This piece joins a garden swing's tilting canopy to its stand. Measure from the pivot axis and outward from the bracket's face. A fixed disc of 23 mm radius has 36 face teeth between radii 16 and 22 mm, meshing 6 mm out, a 13 mm spigot that reaches 12.2 mm, and a 26 mm wide tail hanging down. The canopy's 16 mm bar runs level, 50 mm above the axis and 32 mm out, and is held by two M6 bolts 38 mm apart with lock nuts 10 mm across flats. A hand knob clamps the joint with about 1,250 N against a face 12.6 mm out; loosened, a spring still presses with 100 N. The canopy must stop at 35 degrees each way. Two joints share 4 to 5 N m of canopy weight, plus wind, outdoors. 60,000 are made a year.

Teeth, bar seat, nut pockets and stops in one piece call for injection moulding, and the volume pays for the tool. PA6-GF30 is stiff enough for the teeth and does not rust.

A 5 mm plate carries a matching ring of 36 teeth, which locks every 10 degrees. The pivot hole is 13.4 mm, and a boss lengthens it to 7.8 mm so that the canopy does not wobble on the spigot.

Above the plate a 17 mm wide saddle rises to the bar and wraps 3 mm up its sides, which keeps the bar from rolling. Two hexagon pockets, 10.4 mm across flats, keep the nuts from turning, with 3 mm of plastic between nut and bar.

Two curved lugs outside the disc, from 23.6 mm radius, meet its tail at 35 degrees. Teeth, lugs and pockets all open towards the bracket and the saddle opens the other way. With 0.75 degrees of draft, a two-part mould suffices.

CAD program (FreeCAD, mm):

```python
"""Connector. The moving toothed half: a saddle for the side bar, two pockets that hold nuts, and two stop lugs."""

from math import cos, degrees, pi, radians, sin, sqrt, tan

import FreeCAD as App
import Part
from FreeCAD import Vector

TOP = (32, 2)
THIN = (16, 1.5)
M6_HOLE = 6.6
STAND_X = 800
COVER_X = 856
SIDE_ROOM = 4
DISC_R = 28
RISE = 50
TILT_MAX = 35
BRACKET_T = 4
BRACKET_W = 26
TEETH, TEETH_R, TEETH_Z, TOOTH, TOOTH_SLOPE = 36, (16, 22), 6, 0.8, 0.055
WALL = 2.5
PLATE = 5
DRAFT = 0.75
PLAY = 0.4
SPIGOT_D = 13
LUG_R, LUG_END, LUG_GAP = (23.6, 27.5), 9, 1
SADDLE_W, SADDLE_T, SADDLE_WRAP, SADDLE_BOLT = 17, 3, 3, 19
BOSS_R = 9.5
NUTS = {6: (10, 5.2, 7), 8: (13, 6.8, 9.2)}
JOINT_X, CANOPY_X = STAND_X + TOP[0] / 2 + BRACKET_T, COVER_X - SIDE_ROOM
WEB, FLOOR = TEETH_Z - 2 * TOOTH, TEETH_Z + 2 * TOOTH  # the faces that the two rings of teeth stand on
LOCK_Z = FLOOR + PLATE
BAR_OUT = CANOPY_X - JOINT_X
SADDLE_FLOOR = BAR_OUT - THIN[0] / 2 - SADDLE_T
SLOPE = tan(radians(DRAFT))
X, Y, Z = Vector(1, 0, 0), Vector(0, 1, 0), Vector(0, 0, 1)


def arc(x, y, radius, start, end):
    """Three points of an arc about (x, y), from one angle to another in degrees."""
    angles = [radians(a) for a in (start, (start + end) / 2, end)]
    return [(x + radius * cos(a), y + radius * sin(a)) for a in angles]


def drafted(outline, z, height):
    """Extrude an outline with draft on its sides.

    outline(inset) lists single points and arcs of three points, which straight lines join.
    """
    rims = []
    for runs, level in ((outline(0), z), (outline(abs(height) * SLOPE), z + height)):
        runs = [[Vector(x, y, level) for x, y in run] for run in runs]
        rim = []
        for run, following in zip(runs, runs[1:] + runs[:1]):
            if len(run) == 3:
                rim.append(Part.Arc(*run).toShape())
            rim.append(Part.makeLine(run[-1], following[0]))
        rims.append(rim)

    faces = [Part.Face(Part.Wire(rim)) for rim in rims]
    for first, last in zip(*rims):
        a, b = [first.valueAt(p) for p in (first.FirstParameter, first.LastParameter)]
        c, d = [last.valueAt(p) for p in (last.FirstParameter, last.LastParameter)]
        if isinstance(first.Curve, Part.Circle):
            sweep = degrees(first.LastParameter - first.FirstParameter)
            faces.append(Part.makeLine(a, c).revolve(first.Curve.Center, first.Curve.Axis, sweep))
        else:
            faces.append(Part.Face(Part.makePolygon([a, b, d, c, a])))
    return Part.makeSolid(Part.makeShell(faces))


def face_teeth():
    """A ring of radial teeth about z = 0, their flanks running to the axis."""

    def section(r):
        wide, deep = r * tan(pi / TEETH), r * TOOTH_SLOPE
        points = [(0, -deep), (wide, deep), (-wide, deep), (0, -deep)]
        return Part.makePolygon([Vector(x, -r, z) for x, z in points])

    r1, r2 = TEETH_R[0] - 1, TEETH_R[1] + 1
    groove = Part.makeLoft([section(r1), section(r2)], True, True)
    base = Vector(0, 0, -2 * TOOTH)
    ring = Part.makeCylinder(TEETH_R[1], 3 * TOOTH, base).cut(Part.makeCylinder(TEETH_R[0], 3 * TOOTH, base))
    for i in range(TEETH):
        ring = ring.cut(groove.rotated(Vector(), Z, i * 360 / TEETH))
    return ring


def tombstone(radius, top, corner, inset):
    x, y = radius - corner, top - corner
    return [
        arc(-0.5, -0.5, radius - 0.5 - inset, 180, 270),
        arc(0.5, -0.5, radius - 0.5 - inset, 270, 360),
        arc(x, y, corner - inset, 0, 90),
        arc(-x, y, corner - inset, 90, 180),
    ]


def slot(x, y, radius):
    return [arc(x, y, radius, -90, 90), arc(-x, y, radius, 90, 270)]


def rectangle(x1, y1, x2, y2):
    return [[(x1, y1)], [(x2, y1)], [(x2, y2)], [(x1, y2)]]


def hexagon(x, y, width):
    """A hexagon by its width over flats, with corners on the x axis."""
    r = width / 2 / cos(pi / 6)
    return [[(x + r * cos(i * pi / 3), y + r * sin(i * pi / 3))] for i in range(6)]


def stop_lug():
    """An arc whose flat end meets the tail of the lock disc at full tilt."""
    inner, outer = LUG_R
    side = BRACKET_W / 2 - FLOOR * SLOPE
    height = FLOOR - LUG_GAP
    inset = height * SLOPE
    base = Vector(0, 0, FLOOR)
    ring = Part.makeCone(outer, outer - inset, height, base, -Z).cut(
        Part.makeCone(inner, inner + inset, height, base, -Z)
    )
    ends = drafted(lambda i: rectangle(side + i, -DISC_R, DISC_R, -LUG_END - i), FLOOR, -height)
    return ring.common(ends)


bolts = [(s * SADDLE_BOLT, RISE) for s in (-1, 1)]

plate = drafted(
    lambda i: tombstone(DISC_R, RISE + (SADDLE_W + 1) / 2, (SADDLE_W + 1) / 2, i),
    FLOOR,
    PLATE,
)
saddle = drafted(
    lambda i: slot(SADDLE_BOLT, RISE, SADDLE_W / 2 - i),
    LOCK_Z,
    SADDLE_FLOOR + SADDLE_T + SADDLE_WRAP - LOCK_Z,
)
teeth = face_teeth().rotated(Vector(), Y, 180).translated(Vector(0, 0, TEETH_Z))

# the pockets are open at the bottom and widen towards it
spread = 2 * SADDLE_FLOOR * SLOPE
nut_walls = [
    drafted(lambda i: hexagon(x, y, NUTS[6][0] + 2 * WALL - 2 * i), SADDLE_FLOOR, -SADDLE_FLOOR)
    for x, y in bolts
]
hollow_x = (2 * SADDLE_BOLT - NUTS[6][0] - WALL + spread) / 2
hollow_y = (SADDLE_W - 2 * WALL - 1 + spread) / 2
hollow = drafted(
    lambda i: rectangle(-hollow_x + i, RISE - hollow_y + i, hollow_x - i, RISE + hollow_y - i),
    0,
    SADDLE_FLOOR,
)
for wall in nut_walls:
    hollow = hollow.cut(wall)
nut_pockets = [
    drafted(lambda i: hexagon(x, y, NUTS[6][0] + PLAY + spread - 2 * i), 0, SADDLE_FLOOR)
    for x, y in bolts
]
bolt_holes = [
    Part.makeCone(M6_HOLE / 2, M6_HOLE / 2 + 2 * PLATE * SLOPE, 2 * PLATE, Vector(x, y, SADDLE_FLOOR))
    for x, y in bolts
]

boss_height = FLOOR - WEB - PLAY
boss = Part.makeCone(BOSS_R, BOSS_R - boss_height * SLOPE, boss_height, Vector(0, 0, FLOOR), -Z)
lug = stop_lug()
lugs = [
    lug.rotated(Vector(), Z, TILT_MAX),
    lug.mirror(Vector(), X).rotated(Vector(), Z, -TILT_MAX),
]
spigot = Part.makeCylinder((SPIGOT_D + PLAY) / 2, 3 * LOCK_Z, Vector(0, 0, -1.5 * LOCK_Z))
bar = Part.makeCylinder(THIN[0] / 2, 3 * DISC_R, Vector(-1.5 * DISC_R, RISE, BAR_OUT), X)

result = plate.fuse(saddle).fuse(teeth)
for tool in [hollow] + nut_pockets + bolt_holes:
    result = result.cut(tool)
for part in [boss] + lugs:
    result = result.fuse(part)
result = result.cut(spigot).cut(bar).removeSplitter()

Part.show(result)
```
